Line the metal carrier that holds a patient's thigh just above the knee, worn over trousers for hours.

Going round the inside of the carrier from its 16 mm flat seat: forward, a 48 radius through 36 degrees, then 19 straight; backward, a 50 radius through 90 degrees, 28 straight, a 50 radius through 35 degrees and 19 straight. It is 38 wide, but narrows to 20 behind the limb. Standing up inside it are two screw heads, 7.6 across and 2.2 high, 11 either side of the seat's middle, and a rivet head 7 across and 2.4 high, 9 from each end. The thigh presses backward with up to 136 N in each stride. Make 30 a year.

Pressure on the thigh decides the width. Where the carrier narrows to 20 mm, 136 N over roughly 100 mm of limb is 68 kPa, so the liner stays 42 wide there and its free edges soften the step. In front the same width covers the carrier's edges by 2 mm a side.

Foam 5 mm thick is about twice the height of the heads. Holes of 9 mm over the two screws and two rivets let the heads sit well below the surface, and leave the screws reachable with the liner in place.

It is cut flat, about 214 mm long, then warmed over a form of the carrier's shape so that it doesn't pull away at the bends. Its inside radii are 5 less than the carrier's, 43 and 45. The ends are rounded, more widely at the back. It is glued in.

The part in build123d (millimetres):

```python
"""Lower thigh liner."""

import math
from collections import namedtuple
from build123d import *

LEFT, RIGHT = -1, 1
RIVET_EDGE = 9
BLOCK_W = 24.8
SPACER_SCREW_Y = 6
CUFF_SCREW_Y = 11
Cuff = namedtuple("Cuff", "back_r back_flat front_r front_angle lap pad_l pad_w pad_at")
CUFFS = {"Upper thigh": Cuff(66, 24, 60, 28, 146, 95, 60, {LEFT: 0.8, RIGHT: 0.4}), "Lower thigh": Cuff(50, 28, 48, 36, 146, 95, 58, {LEFT: 0.9, RIGHT: 0.6}),
         "Upper shank": Cuff(48, 16, 40, 45, 106, 80, 54, {LEFT: 1, RIGHT: 1}), "Lower shank": Cuff(40, 10, 28, 52, 86, 70, 44, {LEFT: 0.9, RIGHT: 1})}
CARRIER_W = 38
CARRIER_BACK_W = 20
CARRIER_SEAT = 8
CARRIER_END = 19
CARRIER_RETURN = 35
CARRIER_WIDE_TO = 55  # degrees round the back
FOAM_T, LINER_MARGIN, HEAD_ROOM = 5, 2, 9
PANEL_PLAY = 0.2


def outline(corners):
    """A polygon whose corners are x, y and, where rounded, a radius."""
    with BuildSketch() as shape:
        turn = sum(a[0] * b[1] - b[0] * a[1] for a, b in zip(corners, corners[1:] + corners[:1]))
        Polygon(*[c[:2] for c in corners[::1 if turn > 0 else -1]], align=None)
        for x, y, radius in [c for c in corners if len(c) == 3]:
            fillet(shape.vertices().sort_by_distance((x, y, 0))[0], radius)
    return shape.sketch


def about_x(half):
    return half + [(x, -y, *r) for x, y, *r in reversed(half)]


Blank = namedtuple("Blank", "flat t flanges", defaults=[()])
Flange = namedtuple("Flange", "x y heading run width", defaults=[1000])


def k_factor(radius, t):
    return 0.38 if radius <= t else 0.43 if radius <= 3 * t else 0.5


def unrolled(run, t):
    return sum(math.radians(abs(m[1])) * (m[0] + k_factor(m[0], t) * t) if isinstance(m, tuple) else m for m in run)


def after(run, t):
    """Where the sheet's underside lies at the end of a run."""
    place = Location()
    for move in run:
        if isinstance(move, tuple):
            axis = move[0] + t if move[1] > 0 else -move[0]
            place = place * Pos(0, 0, axis) * Rot(0, -move[1], 0) * Pos(0, 0, -axis)
        else:
            place = place * Pos(move, 0, 0)
    return place


def bent(face, radius, angle, t):
    """A face of the blank that starts at x = 0, bent round a radius with its edges square to the sheet."""
    way, neutral = math.copysign(1, angle), radius + k_factor(radius, t) * t
    axis = radius + t if angle > 0 else -radius
    half = math.radians(abs(angle)) / 2

    def ray(wire):
        def spot(p, reach):
            return Vector(reach * math.tan(p.X / neutral - half), p.Y, -way * reach)

        def trace(edge, reach):
            a, b = edge @ 0, edge @ 1
            if edge.geom_type == GeomType.LINE and min(abs(a.X - b.X), abs(a.Y - b.Y)) < 1e-6:
                return Edge.make_line(spot(a, reach), spot(b, reach))
            return Edge.make_spline([spot(edge @ (k / 16), reach) for k in range(17)], parameters=list(range(17)))

        return Solid.make_loft([Wire([trace(e, reach) for e in wire.edges()]) for reach in (0.9 * radius * math.cos(half), radius + 2 * t)], ruled=True)

    box = face.bounding_box()
    across = Plane((0, box.min.Y - 1, 0), x_dir=(0, 0, way), z_dir=(0, 1, 0))
    tube = Solid.make_cylinder(radius + t, box.size.Y + 2, across) - Solid.make_cylinder(radius, box.size.Y + 2, across)
    piece = (tube & ray(face.outer_wire())).solids()[0]
    for hole in face.inner_wires():
        piece -= ray(hole)
    return Pos(0, 0, axis) * Rot(0, -angle / 2, 0) * piece


CUFF_SCREWS, SPACER_SCREWS = [[(0, -y), (0, y)] for y in (CUFF_SCREW_Y, SPACER_SCREW_Y)]


def cuff_runs(cuff, inset=0):
    """A carrier's two ends: forward to the strap tab, and round the back of the limb."""
    return [(cuff.front_r - inset, cuff.front_angle), CARRIER_END], [(cuff.back_r - inset, 90), cuff.back_flat, (cuff.back_r - inset, CARRIER_RETURN), CARRIER_END]


def cuff_screws(size):
    return SPACER_SCREWS if size == "Upper thigh" else CUFF_SCREWS


def cuff_seat(size):
    return BLOCK_W / 2 - PANEL_PLAY if size == "Upper thigh" else CARRIER_SEAT


def cuff_band(size, t, inset, margin, screw_hole, rivet_hole):
    seat, (ahead, behind) = cuff_seat(size), cuff_runs(CUFFS[size], inset)
    front, back = seat + unrolled(ahead, t), -seat - unrolled(behind, t)
    wide, narrow = CARRIER_W / 2 + margin, CARRIER_BACK_W / 2
    wide_to, narrow_from = [-seat - unrolled(run, t) for run in ([(behind[0][0], CARRIER_WIDE_TO)], [behind[0], behind[1] / 4])]
    with BuildSketch() as strip:  # the carrier narrows as its load falls; the liner stays wide
        add(outline(about_x([(front, wide, 8), (back, wide, 15)] if margin else [(front, wide, 8), (wide_to, wide, 60), (narrow_from, narrow, 60), (back, narrow, 8)])))
        with Locations(*cuff_screws(size)):
            Circle(screw_hole / 2, mode=Mode.SUBTRACT)
        with Locations((front - RIVET_EDGE, 0), (back + RIVET_EDGE, 0)):
            Circle(rivet_hole / 2, mode=Mode.SUBTRACT)
    return Blank(strip.sketch, t, [Flange(seat, 0, 0, ahead), Flange(-seat, 0, 180, behind)])


def liner_blank(size):
    return cuff_band(size, FOAM_T, FOAM_T, LINER_MARGIN, HEAD_ROOM, HEAD_ROOM)


blank = liner_blank("Lower thigh")

def zone(start, length, width):
    return start * Pos(length / 2, 0) * Face.make_rect(length, width)

pieces, rest = [], blank.flat
for flange in blank.flanges:
    flat = formed = Pos(flange.x, flange.y) * Rot(0, 0, flange.heading)
    rest = rest - zone(flat, 1000, flange.width)
    for move in flange.run:
        parts = math.ceil(abs(move[1]) / 120) if isinstance(move, tuple) else 1
        for step in [(move[0], move[1] / parts) if isinstance(move, tuple) else move] * parts:
            length = unrolled([step], blank.t)
            for face in (blank.flat & zone(flat, length, flange.width)).faces():
                face = flat.inverse() * face
                pieces.append(formed * (bent(face, *step, blank.t) if isinstance(step, tuple) else Solid.extrude(face, (0, 0, blank.t))))
            flat, formed = flat * Pos(length, 0), formed * after([step], blank.t)
with BuildPart() as sheet:
    add([Solid.extrude(face, (0, 0, blank.t)) for face in rest.faces()] + pieces)

result = sheet.part
```
